Tilting body of a robot wrist. Datum: wrist centre; tilt axis y, tool toward -x.

- Forearm cheeks at y = ±31; forearm wall at x = 74.
- Tilt reducer, near side: flange Ø70, seat y = -25, eight M3 on Ø64, spigot Ø50 × 1.
- Far side: bearing 40 × 52 × 7 from y = 31 to 38, in a separately machined housing. A cable hub of Ø31.8 plugs into its middle, with a Ø3.8 key 15.5 mm off centre, 8 mm deep.
- Tool reducer: flange Ø60, seat x = -50, spigot Ø44 × 12, four M3 on Ø53.
- Tool motor: flange at x = -30, pilot Ø30, four M3 on Ø46, body 40 mm square, 82 mm long toward +x; leads pass beside it.
- Rear cap: x = 42, M3 at y = ±15, z = ±25.5. Under it, in the same face, an M3 earth screw at y = 0, z = -24.
- Tilt zero mark: in the drum's near rim at x = 0, toward +z, facing the forearm's mark.
- Torque peaks: 29 N m tilt, 23 N m tool.
- 3,000 a year, visible.

Two drives cross in a body that must fit between cheeks 62 mm apart. At 3,000 a year I gravity cast it in A356 round one sand core, which forms the motor's room. It is then hardened, milled on four sides and painted.

The drum is 60 mm wide, leaving 1 mm at each cheek, and about Ø82. Its room is 46 × 42 mm; the extra width lies on the far side, for the leads. Between motor and tool reducer stands a web 7.7 mm thick, with the motor's seat faced to Ø48.

On the far side a hollow trunnion carries the bearing, with a Ø32 bore for the cable hub and a notch for its key. It is milled to Ø39.88, so 0.12 mm is left for retaining compound. The compound sets with the bearing's housing in place, so errors between the two housings do not strain the bearings. The trunnion's wall is 3.9 mm, and 2.4 mm behind the key's notch.

The part in CadQuery (millimetres):

```python
"""Wrist."""

import math

import cadquery as cq

WRIST_LENGTH = 82
DRAFT = math.tan(math.radians(1.5))
LEAD_IN = 0.5  # chamfer at the mouth of each seat
PRINT = 15  # a cored room runs so far past its opening
OVER = 6  # a skin runs so far past a face that is machined
PITCH = {2.5: 0.45, 3: 0.5, 4: 0.7, 5: 0.8, 6: 1, 8: 1.25, 10: 1.5, 12: 1.75}
DRILL_POINT = math.tan(math.radians(20))  # height of a 140 degree point over its radius
WRIST_R, WRIST_HALF, NOSE_R, NOSE_END, TAIL_HALF, TAIL_END = 41, 30, 29.5, -50, 30, 42
WRIST_STEP = 0.8  # the seam round the wrist's drum
TAIL_CORNER = 6
GEAR_CAP_SEAT = 3


def polar(radius, angle):
    return radius * math.cos(math.radians(angle)), radius * math.sin(math.radians(angle))


def bolt_circle(diameter, count, start=0):
    return [polar(diameter / 2, start + 360 * k / count) for k in range(count)]


def four(u, v):
    return [(a * u, b * v) for a, b in ((1, 1), (-1, 1), (-1, -1), (1, -1))]


class Bolts:
    """A set of screws and the holes that they take."""

    def __init__(self, way, level, spots, d, length, grip):
        self.way = way  # from the tapped face toward the heads
        self.level = level  # of the tapped face
        self.spots = spots  # the other two coordinates, in the order x, y, z
        self.d = d
        self.length = length
        self.grip = grip  # thickness under the head

    def at(self, height):
        return self.level + (height if self.way[0] == "+" else -height)

    @property
    def thread(self):
        return self.length - self.grip + 2 * PITCH[self.d]

    @property
    def drilled(self):
        return self.thread + 2 * PITCH[self.d]


TICK_WIDTH = 2
TICK_LENGTH = 4
TICK_DEPTH = 4


class Motor:
    """AC servo motor with brake and encoder: the flange is z = 0, and the shaft points to +z."""

    def __init__(self, pilot, circle, screw, flange):
        self.pilot = pilot
        self.circle = circle
        self.screw = screw
        self.flange = flange


class Reducer:
    """Strain wave unit with crossed roller output bearing: the flange's seat is z = 0, and the output looks to +z."""

    def __init__(self, flange, thick, circle, angles, spigot, depth):
        self.flange = flange
        self.thick = thick
        self.circle = circle
        self.angles = angles
        self.spigot = spigot
        self.depth = depth  # of the spigot

    def flange_spots(self):
        return [polar(self.circle / 2, angle) for angle in self.angles]


SMALL = Motor(30, 46, 3, 5)
CUP14 = Reducer(60, 20, 53, (55, 125, 235, 305), 44, 12)
FLAT17 = Reducer(70, 5, 64, (55, 78, 102, 125, 235, 258, 282, 305), 50, 1)
BEARING_BORE = 40
BEARING_WIDTH = 7
BEARING_SHOULDER = 42.5
GEAR5_SEAT = -25
GEAR5_SCREWS = Bolts("-Y", GEAR5_SEAT, FLAT17.flange_spots(), 3, 12, FLAT17.thick)
WRIST_ROOM, MOTOR6_FACE, TRUNNION_BORE, TRUNNION_END = (-21, 25, -21, 21), -30, 32, 38
MOTOR6_SEAT = (48, 3)  # diameter and width of the cut that faces the motor's seat
TRUNNION_D = BEARING_BORE - 0.12  # the retaining compound sets with the cable housing pinned on, so that both bearings are in line
HUB_KEY_AT, HUB_KEY = (15.5, 0), (4, 8)  # the notch that turns the cable coil
MOTOR6_SCREWS = Bolts("+X", MOTOR6_FACE, bolt_circle(SMALL.circle, 4, 45), SMALL.screw, 10, SMALL.flange)
GEAR6_SCREWS = Bolts("-X", NOSE_END, CUP14.flange_spots(), 3, 30, CUP14.thick + GEAR_CAP_SEAT)
TAIL_SCREWS = Bolts("+X", TAIL_END, four(15, 25.5), 3, 8, 3)
WRIST_EARTH = Bolts("+X", TAIL_END, [(0, -24)], 3, 8, 1)


def turned(axis, corners, centre=(0, 0)):
    """The profile of corners (radius, level), turned about the axis and solid down to it."""
    points = [(0, corners[0][1]), *corners, (0, corners[-1][1])]
    if axis == "X":
        plane = cq.Workplane("XY", origin=(0, centre[0], centre[1]))
        return plane.polyline([(level, r) for r, level in points]).close().revolve(360, (0, 0, 0), (1, 0, 0))
    plane = cq.Workplane("XY", origin=(centre[0], 0, centre[1]))
    return plane.polyline(points).close().revolve(360, (0, 0, 0), (0, 1, 0))


def rod(axis, diameter, start, end, centre=(0, 0)):
    return turned(axis, [(diameter / 2, start), (diameter / 2, end)], centre)


def seat(axis, diameter, mouth, floor):
    """A bore with a lead-in at its mouth."""
    r = diameter / 2
    return turned(axis, [(r + LEAD_IN, mouth), (r, mouth + math.copysign(LEAD_IN, floor - mouth)), (r, floor)])


def tapped(bolts):
    """The threaded holes of a set of screws, with the drill's run-out."""
    r, core = bolts.d / 2, (bolts.d - PITCH[bolts.d]) / 2
    steps = [
        (r, 0.5),
        (r, -bolts.thread),
        (core, -bolts.thread),
        (core, -bolts.drilled),
        (0.05, -bolts.drilled - core * DRILL_POINT),
    ]
    return [turned(bolts.way[-1], [(radius, bolts.at(height)) for radius, height in steps], at) for at in bolts.spots]


# drum, nose and tail
drum = (
    turned("Y", [
        (WRIST_R - WRIST_STEP - 0.5, -WRIST_HALF),
        (WRIST_R - WRIST_STEP, 0),
        (WRIST_R, 0),
        (WRIST_R - 0.5, WRIST_HALF),
    ])
    .faces("<Y or >Y").edges().fillet(1)
)
nose = turned("X", [(NOSE_R, NOSE_END - OVER), (NOSE_R + 1, 0)])

# the wrist's tail seen from behind
tail_y = WRIST_HALF - 0.5
tail_z = TAIL_HALF - DRAFT * tail_y
tail = (
    cq.Workplane("YZ")
    .polyline([(0, -TAIL_HALF), (tail_y, -tail_z), (tail_y, tail_z), (0, TAIL_HALF), (-tail_y, tail_z), (-tail_y, -tail_z)])
    .close()
    .extrude(TAIL_END + OVER)
    .edges("|X").edges("<Y or >Y").fillet(TAIL_CORNER)
)
limits = (
    cq.Workplane("XY")
    .box(TAIL_END - NOSE_END, 2 * WRIST_HALF, 4 * WRIST_R)
    .translate(((TAIL_END + NOSE_END) / 2, 0, 0))
)

# trunnion with the bearing's seat and shoulder
shoulder, r = TRUNNION_END - BEARING_WIDTH, TRUNNION_D / 2
trunnion = turned("Y", [
    (BEARING_SHOULDER / 2, WRIST_HALF - 1),
    (BEARING_SHOULDER / 2, shoulder),
    (r, shoulder),
    (r, TRUNNION_END - LEAD_IN),
    (r - LEAD_IN, TRUNNION_END),
])

# cored room
y0, y1, z0, z1 = WRIST_ROOM
room = (
    cq.Workplane("YZ", origin=(MOTOR6_FACE - 1, 0, 0))
    .center((y0 + y1) / 2, (z0 + z1) / 2)
    .rect(y1 - y0, z1 - z0)
    .extrude(TAIL_END + PRINT - MOTOR6_FACE + 1)
    .edges("|X").fillet(3)
    .cut(rod("X", MOTOR6_SEAT[0] - 0.5, NOSE_END, MOTOR6_FACE + 1.5))  # the motor's seat stands proud, to be faced
)

# zero mark
notch = (
    cq.Workplane("XZ", origin=(0, -WRIST_HALF + TICK_DEPTH, 0))
    .center(0, WRIST_R - 1.5 + TICK_LENGTH / 2)
    .slot2D(TICK_LENGTH + TICK_WIDTH, TICK_WIDTH, 90)
    .extrude(TICK_DEPTH + 0.5)
)

wrist = (
    drum.union(nose).union(tail)
    .intersect(limits)
    .union(trunnion)
    .cut(room)
    .cut(seat("Y", TRUNNION_BORE, TRUNNION_END, WRIST_ROOM[1] - 1))
    .cut(seat("Y", FLAT17.flange, -WRIST_HALF, GEAR5_SEAT))
    .cut(rod("Y", FLAT17.spigot + 1, GEAR5_SEAT, GEAR5_SEAT + FLAT17.depth + 0.3))
    .cut(rod("Y", HUB_KEY[0], TRUNNION_END, TRUNNION_END - HUB_KEY[1], HUB_KEY_AT))
    .cut(seat("X", CUP14.spigot, NOSE_END, NOSE_END + CUP14.depth + 0.3))
    .cut(rod("X", SMALL.pilot, NOSE_END, MOTOR6_FACE))
    .cut(rod("X", MOTOR6_SEAT[0], MOTOR6_FACE, MOTOR6_FACE + MOTOR6_SEAT[1]))
    .cut(notch)
)
for screws in (GEAR5_SCREWS, GEAR6_SCREWS, MOTOR6_SCREWS, TAIL_SCREWS, WRIST_EARTH):
    for hole in tapped(screws):
        wrist = wrist.cut(hole)

result = wrist
```
